We need the piece that carries a 525 kg fan wheel on its shaft and lets the wheel be taken off. Datum: the face that the wheel's disc seats against.

The shaft is a steel tube, 232 mm outside. The disc is 19.5 mm thick at its seat, with a 400.00 mm bore chamfered 2.5 mm. Fitted M20 bolts with 21 mm shanks, 18 on a 480 mm circle, pass through disc and part; their 59.5 mm plain shanks should end at the part's back, where 37 mm washers and nuts sit. The blades begin about 400 mm from the axis.

The wheel turns at 1,480 rpm with 1,613 Nm. It must run true, and its wobble resonance has to stay above 1,850 rpm, so the joint must be stiff. Yearly need: 40.

Stiffness against wobble sizes this part, not torque. It is an S355 ring 550 mm across and 40 mm thick, which matches the bolt shanks: 59.5 − 19.5 = 40. Outside the bolt holes 24.5 mm of metal remains, and the washers sit fully on the back.

It is welded round the shaft on both sides. With 8 mm fillets, 13.9 kN spread over about 8,200 mm² of throat is under 2 MPa. The bore has 0.2 mm clearance a side for fitting.

A spigot 10 mm high and 399.92 mm across centres the disc with 0.08 mm of play. Its 2 mm root radius clears the disc's chamfer, and a 1 mm chamfer leads the disc on.

The ring is flame cut, then milled with stock left on face and spigot. Both are ground together with the journals after welding, so the wheel runs true. The bolt holes are drilled undersize, then reamed to 21 mm together with the disc's, so that the fitted bolts enter both. Six 6.6 mm holes on a 340 mm circle clamp it on the mill.

CAD program (CadQuery, mm):

```python
"""Hub flange.

The back lies at z = 0; the disc's seat, which is the brief's datum, is at z = HUB_T, and the spigot rises from it.
"""

import cadquery as cq

FIT_UP = 0.2  # gap a side for fitting welded pieces together
BARREL_D = 232
EDGE = 1
FIT_R = 2
HUB_D, HUB_T = 550, 40
SPIGOT_D, SPIGOT_H, SPIGOT_PLAY = 400, 10, 0.08  # spigot and face are ground with the journals
HUB_BOLTS, HUB_PCD, HUB_HOLE = 18, 480, 21
CLAMP_HOLES, CLAMP_PCD, CLAMP_HOLE = 6, 340, 6.6  # hold the flange on the mill

hub = (
    cq.Workplane("XY")
    .circle(HUB_D / 2)
    .extrude(HUB_T)
    .faces(">Z")
    .workplane()
    .circle((SPIGOT_D - SPIGOT_PLAY) / 2)
    .extrude(SPIGOT_H)
)
hub = hub.faces(">Z").edges("%CIRCLE").chamfer(EDGE)
# The root of the spigot
hub = (
    hub.edges("%CIRCLE")
    .edges(cq.selectors.BoxSelector(
        (-SPIGOT_D / 2, -SPIGOT_D / 2, HUB_T - 1),
        (SPIGOT_D / 2, SPIGOT_D / 2, HUB_T + 1),
        boundingbox=True,
    ))
    .fillet(FIT_R)
)
hub = (
    hub.faces(">Z")
    .workplane()
    .hole(BARREL_D + 2 * FIT_UP)
    .polarArray(HUB_PCD / 2, 0, 360, HUB_BOLTS)
    .hole(HUB_HOLE)
    .polarArray(CLAMP_PCD / 2, 0, 360, CLAMP_HOLES)
    .hole(CLAMP_HOLE)
)

result = hub
```
